A survey aircraft carries its satellite antenna on top of the fuselage and needs a cover for it. Distances run from the antenna's middle, on the centreline.
- Antenna: 36 × 36 × 9 mm, 35 g, hung from the cover with a clear view of the sky.
- Its lead enters the fuselage through a slot 6 mm wide and 27 mm long, centred 39 mm aft. Keep rain out of it.
- The skin is plastic, gently curved, with a seam along the centreline.
- Free deck: 117 mm forward, 145 mm aft.
- A 4 mm parachute cord lies on the skin 53 mm to the left, at 16 mm aft. It must stay put in flight and pull free outward when the canopy loads it.
- Airflow to 120 km/h, rain and sun. 40 a year.

The cover must pass radio signals, fit a curved skin and hold a cord, so I sinter it in PA12. Forty a year don't pay for a mould, and the powder process gives the fitted underside and the cord clip in one piece.

The shell is 1.5 mm thick, about 230 mm long and 98 mm wide. It stands about 16 mm above the skin, enough for the antenna with some 2 mm under it. The long, rounded ends ease the airflow and leave no step for a line to catch on. A 24 mm square pad under the roof takes the antenna's bond. The underside follows the skin with 0.1 mm for the bond, right round the lead's slot.

On the left a 10 mm long lip holds the cord in a 4.6 mm bore. Its slit is 3.2 mm wide, to keep the 4 mm cord in until it is pulled through. The floor under the bore is 1.5 mm thick, since nothing else carries the jaw outside the cord. A bore 1.4 mm lower, in line with the cord on the skin, would leave only 0.1 mm of plastic there: the jaw would break off or not sinter at all, and the cord could come loose in flight. With the bond, the floor lifts the cord 1.6 mm off the skin where it crosses the lip, and a cord bends that much.

CAD program (CadQuery, mm):

```python
"""Radome, in the aircraft's frame: x to the left, y aft, z up. The antenna's middle is at x = 0, y = 706, and the skin under it at about z = 362."""

import math
import cadquery as cq

GLUE = 0.1
Y = cq.Vector(0, 1, 0)
POD = [
    (76, 43, 72, 158, 115, 2, 2, 0, 0),
    (130, 57, 54, 208, 123, 2.2, 2.2, 0.01, 0),
    (200, 71, 38, 261, 142, 2.5, 2.6, 0.03, 0),
    (292, 82, 28, 311, 168, 3.2, 3, 0.06, 18),
    (400, 87, 22, 350, 180, 3.9, 3.2, 0.06, 21),
    (520, 88, 14, 367, 188, 4.3, 3.4, 0.06, 20),
    (620, 88, 8, 365, 188, 4.3, 3.4, 0.06, 16),
    (740, 88, 2, 360, 184, 4.2, 3.4, 0.06, 8),
    (850, 84, 0, 353, 182, 3.7, 3.2, 0.06, 0),
    (965, 68, 44, 340, 215, 3, 2.6, 0.06, 0),
    (1010, 51, 140, 329, 258, 2.3, 2.2, 0.02, 0),
    (1048, 36, 230, 320, 280, 2, 2, 0, 0),
    (1066, 30, 255, 315, 285, 2, 2, 0, 0),
    (1079, 30, 255, 315, 285, 2, 2, 0, 0),
]
NOSE_Y = POD[0][0]
COWL_Y = 292
POD_END = POD[-1][0]
TROUGH_HALF = 42


class SWELL:
    rows = [(NOSE_Y, 0), (215, 0), (262, 12), (COWL_Y, 12), (400, 8), (520, 3), (620, 0), (POD_END, 0)]
    under = 38
    up = 40
    down = 90


class RADOME:
    y = 706
    long = 232
    wide = 98
    high = 17
    slope = 3
    wall = 1.5
    keeper = 722


class CORD:  # the parachute cord: its diameter d, and shoulder, its angle from the top where it passes the cover
    d = 4
    shoulder = 31.5


EXHAUST_FROM = cq.Vector(-82, 288, 209)
EXHAUST_TO = cq.Vector(-108, 600, 176)


def block(place, xs, ys, zs):
    return (
        cq.Workplane(place)
        .workplane(offset=zs[0])
        .center(xs[0], ys[0])
        .box(xs[1] - xs[0], ys[1] - ys[0], zs[1] - zs[0], centered=False)
    )


def spline(points):
    return cq.Edge.makeSpline(points, parameters=list(range(len(points))))


def steps(a, b, step):
    count = max(math.ceil(abs(b - a) / step), 1)
    return [a + (b - a) * k / count for k in range(count + 1)]


def smooth(rows, at):
    """The row at that place, on curves that pass through the given rows and never overshoot them."""
    k = min(max(sum(row[0] <= at for row in rows) - 1, 0), len(rows) - 2)
    rates = lambda i: [(b - a) / (rows[i + 1][0] - rows[i][0]) for a, b in zip(rows[i][1:], rows[i + 1][1:])]
    slopes = lambda i: [2 * p * q / (p + q) if p * q > 0 else 0 for p, q in zip(rates(max(i - 1, 0)), rates(min(i, len(rows) - 2)))]
    h = rows[k + 1][0] - rows[k][0]
    t = (at - rows[k][0]) / h
    return [(1 + 2 * t) * (1 - t) ** 2 * a + t * (1 - t) ** 2 * h * p + t * t * (3 - 2 * t) * b + t * t * (t - 1) * h * q for a, b, p, q in zip(rows[k][1:], rows[k + 1][1:], slopes(k), slopes(k + 1))]


def pod_row(y):
    return smooth(POD, y)


def swell(y):
    return smooth(SWELL.rows, y)[0]


def hump(off):
    """1 in the middle, and nothing from -1 and 1 outward."""
    return max(1 - off * off, 0) ** 3


def exhaust_at(y):
    return EXHAUST_FROM + (EXHAUST_TO - EXHAUST_FROM) * ((y - EXHAUST_FROM.y) / (EXHAUST_TO.y - EXHAUST_FROM.y))


def pod_point(y, angle):
    """The skin at y, so many degrees from the top toward the left side."""
    half, belly, top, mid, full_top, full_belly, draft, trough = pod_row(y)
    c, s = math.cos(math.radians(angle)), math.sin(math.radians(angle))
    power, high = (full_top, top - mid) if c > 0 else (full_belly, mid - belly)
    r = (abs(c) ** power + abs(s) ** power) ** (-1 / power)
    x = half * r * s
    z = mid + (high - draft * abs(x)) * r * c
    if x < 0:
        off = z - exhaust_at(y).z
        x += trough * hump(off / TROUGH_HALF) - swell(y) * hump((off + SWELL.under) / (SWELL.up if off > -SWELL.under else SWELL.down))
    return cq.Vector(x, y, z)


def pod_normal(y, angle):
    return (pod_point(y, angle + 0.01) - pod_point(y, angle - 0.01)).cross(pod_point(y + 0.1, angle) - pod_point(y - 0.1, angle)).normalized()


def pod_under(y, angle, depth):
    """The point of the same section that lies that deep under the skin."""
    n = pod_normal(y, angle)
    return pod_point(y, angle) - cq.Vector(n.x, 0, n.z) * (depth / (1 - n.y**2))


def on_pod(y, angle, depth=0):
    """A place on the skin: z outward, y aft."""
    n = pod_normal(y, angle)
    return cq.Plane(origin=pod_point(y, angle) - n * depth, xDir=Y.cross(n), normal=n)


def pod_curve(y, side, depth=0):
    """Half a section, from the top seam to the belly seam."""
    points = [pod_under(y, side * angle, depth) for angle in steps(0, 180, 4.5)]
    return [cq.Vector(0, y, p.z) if k in (0, len(points) - 1) else p for k, p in enumerate(points)]


def pod_wire(y, depth):
    return cq.Wire.assembleEdges([spline(pod_curve(y, 1, depth)), spline(pod_curve(y, -1, depth)[::-1])])


def pod_body(y0, y1, depth=0):
    return cq.Solid.makeLoft([pod_wire(y, depth) for y in steps(y0, y1, 16)])


RADOME_AT = cq.Location((0, RADOME.y, pod_point(RADOME.y, 0).z - 1), (1, 0, 0), -RADOME.slope)


def radome_body(depth):
    rows = [(-14, -1.5), (-4, 0), (4, 2.5), (10, 9), (14, 19), (RADOME.high - 0.8, 31), (RADOME.high, 43)]  # height, set-in
    wires = []
    for z, inset in rows:
        a, b = RADOME.wide / 2 - inset - depth * (z < 12), RADOME.long / 2 - inset * 1.3 - depth * (z < 12)
        ring = []
        for t in range(0, 360, 10):
            c, s = math.cos(math.radians(t)), math.sin(math.radians(t))
            r = (abs(c) ** 3.4 + abs(s) ** 3.4) ** (-1 / 3.4)
            ring.append(cq.Vector(a * c * r, b * s * r, z - depth))
        wires.append(cq.Wire.assembleEdges([cq.Edge.makeSpline(ring, periodic=True, parameters=list(range(len(ring) + 1)))]))
    return cq.Solid.makeLoft(wires).moved(RADOME_AT)


def on_skin(y, angle):
    """The middle of the parachute cord, which lies 0.5 mm clear of the skin."""
    return on_pod(y, angle, -CORD.d / 2 - 0.5)


keeper = on_skin(RADOME.keeper, CORD.shoulder)  # a lip for the parachute cord, until the canopy pulls it out
# it lifts the cord, for a floor of 1.5 mm that carries the outer jaw
cord_hole = (
    cq.Workplane(cq.Plane(origin=keeper.toWorldCoords((0, 0, 1.4)), xDir=keeper.xDir, normal=keeper.yDir))
    .circle((CORD.d + 0.6) / 2)
    .extrude(6, both=True)
)
seat = block(cq.Plane(RADOME_AT), (-12, 12), (-12, 12), (RADOME.high - 5, RADOME.high - 1.2))  # the antenna's seat

result = (
    cq.Workplane(obj=radome_body(0))
    .union(block(keeper, (-8, 4), (-5, 5), (-4, 5)))
    .cut(cord_hole)
    .cut(block(keeper, (-1.6, 1.6), (-6, 6), (0, 6)))
    .cut(cq.Workplane(obj=radome_body(RADOME.wall)))
    .union(seat)
    .cut(cq.Workplane(obj=pod_body(RADOME.y - 130, RADOME.y + 130, -GLUE)))
)
```
